Shoes and vacuum cleaners hit the foot of a bookcase, and a moulded skirt protects it and finishes it to match the room. Design the length for the right side. Heights are from the floor and lengths from the case's front corner: the posts start at 4 mm, on glides, and a rail with its grain front to back fills the side between them from 20 to 110 mm, flush with the posts. The wall is at 360 mm. A front length of the same section, still to be chosen, meets this one at a right angle. Two 3.5 × 45 mm screws come out through the 30 mm rail at 85 and 265 mm, 67 mm up. The skirt may stand out 25 mm and reach 90 mm high, and must not touch the floor. The shop makes 300 cases a year.

The part takes knocks low down and should shed dust at the top. The teak section is therefore plain and 22 mm thick for its lower 62 mm, then curves in to a 3 mm ledge 76 mm above its lower edge. It is run in lengths with a profile knife, which gives both lengths the same section and mitres that meet.

It sits level with the posts' feet, 4 mm above the floor, so the glides alone carry the case and a damp floor does not wet the wood.

The front end is mitred at 45 degrees and the rear end cut square at the wall. The back is 360 mm long and the outer face 382 mm. Glue holds it to the rail, whose grain runs the same way. The two screws enter 63 mm above the skirt's lower edge, where it is still almost 22 mm thick. Pilot holes of 2.5 mm, 14 mm deep, leave nearly 8 mm in front of them.

CAD program (CadQuery, mm):

```python
"""Plinth right.

x runs from front to wall, with x = 0 at 175 mm behind the case's front corner.
z = 0 is the skirt's lower edge, 4 mm above the floor.
The back lies at y = 0 and the outer face toward -y.
"""

import cadquery as cq

DEPTH = 360
RAIL_T, RAIL_H = 30, 90  # the side rail reaches behind the skirt
SILL = 110
BACK_T = 10
GLIDE_H = 4
SPAN = DEPTH - 2 * RAIL_T - BACK_T  # between front and rear posts
MID_Y = RAIL_T + SPAN / 2
LOW_RAIL_Z = SILL - RAIL_H / 2
PLINTH_H, PLINTH_T = 76, 22
PLINTH = [(PLINTH_T, 0, 0), (PLINTH_T, 62, 0), (18, 66, 4), (10, 71, -10), (3, PLINTH_H, 8), (0, PLINTH_H, 0)]
RETURN_SCREWS = (-90, 90)
SCREW_RISE = 2
MOULDING_PILOT = 14  # stops nearly 8 short of the skirt's face; the screw's point cuts its own last millimetre
PLINTH_SCREW_Z = LOW_RAIL_Z + SCREW_RISE - GLIDE_H
PILOT_D = 2.5


def moulding_profile(plane, steps):
    profile = plane.moveTo(0, 0)
    for out, up, radius in steps:
        if radius:
            profile = profile.radiusArc((-out, up), radius)
        else:
            profile = profile.lineTo(-out, up)
    return profile.close()


steps = PLINTH
start = -MID_Y
end = DEPTH - MID_Y
screws = RETURN_SCREWS
screw_z = PLINTH_SCREW_Z

part = moulding_profile(cq.Workplane("YZ", origin=(end, 0, 0)), steps).extrude(-(DEPTH + PLINTH_T))

# 45 degree mitre at the start
mitre = (
    cq.Workplane("XY")
    .polyline([(start, 0), (start - PLINTH_T, 0), (start - PLINTH_T, -PLINTH_T)])
    .close()
    .extrude(PLINTH_H)
)
part = part.cut(mitre)

# screw pilots, from the back face
pilots = (
    cq.Workplane("XZ")
    .pushPoints([(x, screw_z) for x in screws])
    .circle(PILOT_D / 2)
    .extrude(MOULDING_PILOT)
)
result = part.cut(pilots)
```
